- Sets the distance between a wheel and its bearing on a shaft, and parts the bearing's grease from the gear oil.
- Datum: the face on the wheel side. At one end of the shaft it meets a 90 mm collar, at the other a hub with an 80 mm bore.
- Shaft: 70.03 mm diameter, 74 rpm.
- The bearing's inner ring starts at 53.7 mm and must be held square.
- The housing bore round the bearing is 125 mm and starts at 37 mm. Oil splashes against its mouth.
- Endways load: about 3.5 kN, including the thrust that the tapered bearings make themselves.
- The parts stay on the shaft for years, with no wearing seal to replace.
- 100 a year.

A sleeve of 90 mm outside and 70 mm bore fills the 53.7 mm between shoulder and bearing. It matches the collar and overlaps the hub, and 3.5 kN puts less than 4 MPa on its end faces, so S235 is enough. The 0.03 mm interference holds it to the shaft without a key.

A rubbing seal would wear, so I use a flange that runs close to the bore without touching. It is 124.4 mm across, which leaves a 0.3 mm gap all round. It is 14 mm thick and starts at 35 mm, 2 mm outside the bore's mouth, so oil that lands on its edge can drip back into the sump. Behind it, 4.7 mm remains before the bearing ring.

The part is turned from tube. Bore, flange and bearing face are cut in one chucking: the narrow gap needs a concentric flange, and the bearing needs a square face.

The part in OpenSCAD (millimetres):

```openscad
// Spacer. Its flange runs close in the bearing bore: it keeps the grease in the bearing and lets the oil drip off outside.

$fn = 180;
eps = 0.01;

INSIDE_X = 92;
BAR_X = 155;
HUB_L = 100;
COLLAR_L = 10;
HUB_END = (HUB_L + COLLAR_L) / 2;
OUT_BEARING = [70, 125, 33.25, 31, 27];
OUT_END_PLAY = 0.1;
SHIM_T = 1;
OUT_SPIGOT = 14;
OUT_SHOULDER = BAR_X + SHIM_T - OUT_SPIGOT - OUT_BEARING[2] - OUT_END_PLAY / 2;
SPACER_D = 90;
BAFFLE_T = 14;
BAFFLE_GAP = 0.3;
BAFFLE_PROUD = 2;
CHAMFER = 1.5;

baffle = INSIDE_X - BAFFLE_PROUD - HUB_END;
spacer_l = OUT_SHOULDER - HUB_END;

module disc(d, z0, z1) {
    translate([0, 0, min(z0, z1)])
        cylinder(d = d, h = abs(z1 - z0));
}

// Chamfers the rim of a bore of diameter d that opens downwards at z = 0.
module rim_chamfer(d) {
    translate([0, 0, -eps])
        cylinder(r1 = d / 2 + CHAMFER + eps, r2 = d / 2 - eps, h = CHAMFER + 2 * eps);
}

module spacer() {
    difference() {
        union() {
            disc(SPACER_D, 0, spacer_l);
            disc(OUT_BEARING[1] - 2 * BAFFLE_GAP, baffle, baffle + BAFFLE_T);
        }
        disc(OUT_BEARING[0], -1, spacer_l + 1);
        rim_chamfer(OUT_BEARING[0]);
        translate([0, 0, spacer_l])
            mirror([0, 0, 1])
                rim_chamfer(OUT_BEARING[0]);
    }
}

spacer();
```
